Please design the seal between a charger's socket and the front of its case; rain runs over this joint, and the electronics are behind it (IP54).

Datum is the socket's axis, flat side up. The socket's barrel passes through the seal: radius 28.3 mm, with a flat at 21.3 mm. Behind it is a flange of radius 31.5 mm, flat at 24.5 mm, with ears that make it 80 mm wide and 11.6 mm high at the axis. At x ±34.2 mm a collar 5.4 mm across stands on each ear and holds flange and case 1.9 mm apart. Both faces are flat plastic and are pulled together by only the two screws in those collars, so the force has to stay low. When a plug is wrenched, the gap may open by a further 0.85 mm, by estimate. Range −30 to +40 °C; 100,000 a year.

Two screws far apart can't press a solid rubber ring evenly, so this is soft closed-cell EPDM foam. At 4 mm thick it is squeezed by 2.1 mm in the 1.9 mm gap, or 53%. Over years such foam loses a quarter to a half of its squeeze for good, 0.53 to 1.05 mm. After losing half it still springs back 1.05 mm, which is 0.2 mm more than the 0.85 mm by which the joint may open. A 3 mm sheet would be squeezed by only 1.1 mm and seal while new, but with age it could part from the case by up to 0.3 mm when a plug is wrenched, and let rain in. At about 0.1 MPa on some 730 mm² of foam, squeezing the 4 mm sheet takes roughly 70 N, or 35 N a screw, which is still low.

The outline follows the flange, which leaves a band 3.2 mm wide round the barrel. Holes of 5.4 mm fit the collars and hold the gasket in place during assembly; about 3 mm of foam remains round them. The shape is flat with no thin webs, so a steel-rule die cuts it from sheet in one stroke, without a joint.

CAD program (CadQuery, mm):

```python
"""Socket gasket, cut from a sheet of soft closed-cell EPDM foam"""

import math

import cadquery as cq

WELL_R = 25.9
WELL_FLAT = 18.9
BARREL = 2.4
GASKET_T = 4  # free; the collars leave it 1.9
EAR_X = 34.2
STOP_D = 5.4
SOCKET_EARS = [(-EAR_X, 0), (EAR_X, 0)]


def dee(more):
    """The outline of the Type 2 well, larger all round by so much."""
    r = WELL_R + more
    flat = WELL_FLAT + more
    x = math.sqrt(r**2 - flat**2)
    return cq.Workplane("XY").moveTo(-x, flat).threePointArc((0, -r), (x, flat)).close()


def socket_flange():
    ears = (
        cq.Workplane("XY")
        .box(2 * EAR_X + 11.6, 11.6, GASKET_T, centered=(True, True, False))
        .edges("|Z")
        .fillet(5)
    )
    return dee(BARREL + 3.2).extrude(GASKET_T).union(ears)


gasket = (
    socket_flange()
    .cut(dee(BARREL).extrude(GASKET_T))
    .faces(">Z")
    .workplane(origin=(0, 0, 0))
    .pushPoints(SOCKET_EARS)
    .hole(STOP_D)
)

result = gasket
```
